At each end of a motor's stator, the coils turn round the iron poles. This piece carries the wire there and keeps it off the iron. Heights are from the stack's face.
- Six poles, 22 mm wide, centred at 30° and every 60°; slots reach from radius 36.5 to 45.7.
- Slot liners stand 3 mm out of the stack.
- Two 2.5 mm holes at (0, ±44.5) locate it.
- Wire is 0.95 mm, laid by a needle through each slot's middle; the coil builds up 5.8 mm.
- On one end, a ring clips on from inside. Its three hooks reach radius 35.65 and catch at height 2.65, at 90°, 210° and 330°.
- Room: radius 33.6 to 47, height 12.
- Winding temperature up to 120 °C; 325 V.
- 10,000 a year, one design for both ends.

The wire needs a smooth, insulating support that survives 120 °C and winding tension, so I mould it in PA6-GF30 V0.

A pad lies on each pole, between an inner and an outer lip. It is 3.7 mm high, 0.7 mm above the liners' ends, so the wire never bends over a liner's edge. The pad's own edges have a 1 mm radius, about the wire's diameter. The lips rise to 9.7 mm, just above the finished coil at 3.7 + 5.8 = 9.5 mm.

The inner lip is open over each slot, 10 mm wide at the foot, for the needle. Inside it runs a bead that stands in to radius 35.2, with its underside at 2.9 mm. The hooks pass under it with 0.25 mm to spare and overlap it by 0.45 mm.

Two pockets under each pad leave 1.3 mm at its top and sides and a 2.6 mm rib between them, which keeps the moulding from sinking. Two 2.4 mm pegs locate it. Everything draws along the motor's axis, without slides.

CAD program (CadQuery, mm):

```python
"""Slot insulator. It lies on the stack at z = 0, round the liners' ends: a pad on each pole, between two lips."""

import math
import cadquery as cq

CORE_DRAFT = 3
ROTOR_D, AIR_GAP = 65, 0.12
BORE_R = ROTOR_D / 2 + AIR_GAP
POLES, POLE_W = 6, 22  # a winding slot lies on +x
POLE_PITCH = 360 / POLES
YOKE_R = 45.7
POLE_ROOT_R = 44.5
PEG_HOLE_D = 2.5  # in the stator's poles at 90 and 270 degrees, for the pegs
CAP_T, CAP_H, CAP_R = 3.7, 9.7, 46.8  # the slot insulator's pads, which carry the wire over the liners' ends, and its lips
CAP_PLAY, CAP_EDGE_R, CAP_MOUTH = 0.05, 1, 10  # the wire's first layer bends round the pads' edges
CAP_WALL, CAP_RIB, CAP_POCKET_X = 1.3, 2.6, (37.2, 44.4)  # two pockets under each pad
PEG_D, PEG_L = PEG_HOLE_D - 0.1, 3
LIP_R, LIP_T, LIP_LEAN, CAP_DRAFT = 35.8, 1, 0.09, 1
BEAD, BEAD_FOOT = 0.6, 2.9  # catch for the guide ring
COIL_R = 37.95


def lean(depth, draft):
    """How far a drafted wall moves over its depth."""
    return depth * math.tan(math.radians(draft))


def revolved(points):
    """A round shape, from half of its section, revolved about z."""
    return cq.Workplane("XZ").polyline(points).close().revolve(360, (0, 0), (0, 1))


def cone(d, start, end, draft=CORE_DRAFT):
    """A drafted pin or boss on the z axis, d across at start and thinner toward end."""
    return revolved([(0, start), (d / 2, start), (d / 2 - lean(abs(end - start), draft), end), (0, end)])


def ring(outside, bore, thickness):
    return cq.Workplane("XY").circle(outside / 2).circle(bore / 2).extrude(thickness)


PEG_HOLES = [(0, POLE_ROOT_R), (0, -POLE_ROOT_R)]


def cap_mouth():
    """The gap in the inner lip on +x, for the winding needle."""
    wide = CAP_MOUTH / 2 + lean(CAP_H, CAP_DRAFT)
    return (
        cq.Workplane("YZ", origin=(BORE_R, 0, 0))
        .polyline([(-CAP_MOUTH / 2, 0), (CAP_MOUTH / 2, 0), (wide, CAP_H), (-wide, CAP_H)])
        .close()
        .extrude(COIL_R - BORE_R)
    )


def cap_pockets():
    """The two pockets under the pad on +x."""
    width = (POLE_W - CAP_RIB) / 2 - CAP_PLAY - CAP_WALL
    pocket = (
        cq.Sketch()
        .rect(CAP_POCKET_X[1] - CAP_POCKET_X[0], width)
        .vertices()
        .fillet(CAP_WALL)
        .reset()
    )
    y = (width + CAP_RIB) / 2
    return (
        cq.Workplane("XY", origin=(sum(CAP_POCKET_X) / 2, 0, 0))
        .pushPoints([(0, -y), (0, y)])
        .placeSketch(pocket)
        .extrude(CAP_T - CAP_WALL, taper=CAP_DRAFT)
    )


inner, outer = LIP_R + LIP_T, YOKE_R + CAP_PLAY
foot = POLE_W / 2 - CAP_PLAY
crown = foot - lean(CAP_T, CAP_DRAFT)
pad = (
    cq.Workplane("YZ")
    .polyline([(-foot, 0), (foot, 0), (crown, CAP_T), (-crown, CAP_T)])
    .close()
    .extrude(CAP_R)
    .edges("|X and >Z")
    .fillet(CAP_EDGE_R)
    .intersect(ring(outer + CAP_R, LIP_R + inner, CAP_H))
    .cut(cap_pockets())
)

insulator = revolved([(LIP_R, 0), (inner, 0), (inner - LIP_LEAN, CAP_H), (LIP_R, CAP_H), (LIP_R - BEAD, BEAD_FOOT),
                      (LIP_R - LIP_LEAN / 2, BEAD_FOOT)])
for k in range(POLES):
    insulator = insulator.cut(cap_mouth().rotate((0, 0, 0), (0, 0, 1), k * POLE_PITCH))
insulator = insulator.union(
    revolved([(outer, 0), (CAP_R, 0), (CAP_R - LIP_LEAN, CAP_H), (outer + LIP_LEAN, CAP_H)])
)
for k in range(POLES):
    insulator = insulator.union(pad.rotate((0, 0, 0), (0, 0, 1), (k + 0.5) * POLE_PITCH))
for x, y in PEG_HOLES:
    insulator = insulator.union(cone(PEG_D, 0, -PEG_L).translate((x, y, 0)))

result = insulator
```
